Between a servo motor's housing and its power connector stands a hollow block in which six leads rise. Datum: the housing's painted top face, height 0.
- Housing: M3 threads on a 29 mm square. Inside a square of 33.5 mm the face is bare metal, 0.3 mm lower; the block must earth itself there.
- Gasket below: 39.5 mm square, 33 mm window, 1 mm thick, to be squeezed to 0.8.
- Connector above: flange 37 mm square, M3 x 32 screws through flange and block into the housing, each with a soft aluminium crush washer 0.5 mm thick that seals under its head. Its 24 mm tail and contacts reach 6 mm below the flange. Gasket 1 mm, squeezed to 0.8.
- Inside: an earth terminal up to 6.7 mm high, and 30 mm of spare length in each lead.
- IP65; 10,000 a year; cables tug at it.

The leads' slack needs volume, so the block is a thin-walled box, die-cast in A380. It is 39.5 mm square like its gasket and 22 mm high, with walls and roof of 2.5 mm. The connector's contacts then end 10.9 mm above the earth terminal, enough for the leads to fold.

Four bosses in the corners take the long screws. Below the rim a part of each boss runs on as a foot 1.1 mm high: 0.8 for the squeezed gasket and 0.3 for the lowered face. The feet are faced and left unpainted. They stop the block metal to metal, set the gasket's squeeze and earth the block, all inside the gasket where no water comes.

On top, a ring 0.8 mm high round the 25 mm hole stops the connector and sets its gasket's squeeze in the same way. The connector's shell is earthed through its own earth pin, not through the ring. The outside has 1° of draft and the inside 2.2°, because the casting shrinks onto its core.

The part in CadQuery (millimetres):

```python
"""Connector block. z = 0 is its rim, 0.8 above the housing's painted face."""

import math
import cadquery as cq

CORE_DRAFT = 3
CAST_R = 1.2
CLEAR = {3: 3.4, 4: 4.5, 5: 5.5}  # clearance holes
BLOCK_W, BLOCK_H, BLOCK_WALL, BLOCK_R, BLOCK_BOSS_D = 39.5, 22, 2.5, 2.5, 7
BLOCK_DRAFT, BLOCK_CORE_DRAFT = 1, 2.2
GASKET_GAP = 0.8
STOP_W = 1.25
FEET_W = 31
EARTH_PAD_DEPTH = 0.3
FEET_H = GASKET_GAP + EARTH_PAD_DEPTH
POWER = dict(flange=37, t=3.5, holes=29, shell=29.5, high=20.5, insert=22, hole=25, cap=34, cap_h=13, tab=26, loop=25, screw=32)


def lean(height, draft):
    """How far a drafted wall leans over its height."""
    return height * math.tan(math.radians(draft))


def square_of(pitch):
    return [(x * pitch / 2, y * pitch / 2) for x, y in ((1, 1), (-1, 1), (-1, -1), (1, -1))]


def block_room(z):
    """The inside of the connector block at that height, between the four screw bosses."""
    inset = lean(z, BLOCK_CORE_DRAFT)
    half, boss = BLOCK_W / 2 - BLOCK_WALL - inset, BLOCK_BOSS_D / 2 + inset
    arm = POWER["holes"] / 2 - boss
    sketch = (
        cq.Sketch()
        .rect(2 * half, 2 * arm)
        .rect(2 * arm, 2 * half)
        .clean()
        .vertices()
        .filter(lambda v: max(abs(v.X), abs(v.Y)) < half - 0.1)
        .fillet(boss)
        .reset()
        .vertices()
        .filter(lambda v: max(abs(v.X), abs(v.Y)) > half - 0.1)
        .fillet(CAST_R)
        .reset()
    )
    return sketch.moved(cq.Location(cq.Vector(0, 0, z)))


def block_feet():
    """What the block stands on inside its gasket: a part of each screw boss."""
    room = cq.Workplane("XY").placeSketch(block_room(0)).extrude(-FEET_H)
    return cq.Workplane("XY").rect(FEET_W, FEET_W).extrude(-FEET_H).cut(room)


feet, high = block_feet(), BLOCK_H + GASKET_GAP
room = (
    cq.Workplane("XY")
    .placeSketch(block_room(0), block_room(BLOCK_H - BLOCK_WALL))
    .loft(ruled=True)
)
# the ring that the receptacle stands on
ring = (
    cq.Workplane("XY", origin=(0, 0, BLOCK_H))
    .circle(POWER["hole"] / 2 + STOP_W)
    .extrude(GASKET_GAP)
)
bore = (
    cq.Workplane("XY")
    .circle(POWER["hole"] / 2 + lean(high, CORE_DRAFT))
    .extrude(high, taper=CORE_DRAFT)
)
screws = (
    cq.Workplane("XY", origin=(0, 0, -FEET_H))
    .pushPoints(square_of(POWER["holes"]))
    .circle(CLEAR[3] / 2)
    .extrude(FEET_H + high)
)

block = (
    cq.Workplane("XY")
    .placeSketch(cq.Sketch().rect(BLOCK_W, BLOCK_W).vertices().fillet(BLOCK_R).reset())
    .extrude(BLOCK_H, taper=BLOCK_DRAFT)
    .cut(room)
    .union(feet)
    .union(ring)
    .cut(bore)
    .cut(screws)
)

result = block
```
